An optical encoder's code disc has to run true on a motor shaft, at up to 1,000 rpm and about 90 °C. This part carries it. Distances run along the shaft from a shoulder, 15 mm in diameter, against which the part stands.

- Shaft seat: 13.48 mm, with a flat 6.1 mm from the axis, 6 mm long, centred at 4.5 mm.
- Code disc: nickel foil 0.05 mm thick, 39 mm outside, 17.05 mm bore. It must lie at 9.5 mm, near the middle of a read head's 2 mm slot.
- The disc's 1,000 lines are only 0.11 mm apart.
- A circuit board with a 24 mm wide opening surrounds the part from 4 to 5.6 mm. The read head starts 13.5 mm from the axis.
- A housing wall stands at 16.5 mm.
- The part's angle on the shaft follows from the flat.
- Yearly need: 20,000.

Lines 0.11 mm apart leave little room for run-out, so the bore, the disc's pilot and its seat are turned in one chucking. Aluminium 6061-T6 from bar cuts quickly and adds little inertia.

The 13.5 mm bore has 0.02 mm of play on the shaft. The body is 22 mm across, which leaves 1 mm to each side of the board's opening. It is 9.5 mm long, so its end face puts the disc within 0.1 mm of the slot's middle. There a pilot 17 mm across and 1.5 high centres the foil, and a flat ring 2.5 mm wide supports it for bonding.

One radial M3 hole, 4.5 mm from the shoulder end, takes a set screw on to the shaft's flat. The wall there is 4.25 mm thick, enough to sink a 4 mm screw.

The part in build123d (millimetres):

```python
"""Disc hub."""

from build123d import *

LEAD_IN = 0.3
DISC_HUB_BORE = 13.5
DISC_HUB_D, DISC_HUB_L, DISC_PILOT_D, DISC_PILOT_L, SET_SCREW_AT = 22, 9.5, 17, 1.5, 4.5


def profile(*points):
    """A half section (radius, z), to be revolved about z."""
    with BuildSketch(Plane.XZ) as half:
        with BuildLine():
            Polyline(*points, close=True)
        make_face()
    return half.sketch


bore, r, pilot, top = DISC_HUB_BORE / 2, DISC_HUB_D / 2, DISC_PILOT_D / 2, DISC_HUB_L + DISC_PILOT_L
with BuildPart() as hub:
    revolve(profile((bore, LEAD_IN), (bore + LEAD_IN, 0), (r - LEAD_IN, 0), (r, LEAD_IN), (r, DISC_HUB_L), (pilot, DISC_HUB_L),
                    (pilot, top - LEAD_IN), (pilot - LEAD_IN, top), (bore, top)), Axis.Z)
    with BuildSketch(Plane.YZ):
        with Locations((0, SET_SCREW_AT)):
            Circle(3 / 2)
    extrude(amount=r, mode=Mode.SUBTRACT)

result = hub.part
```
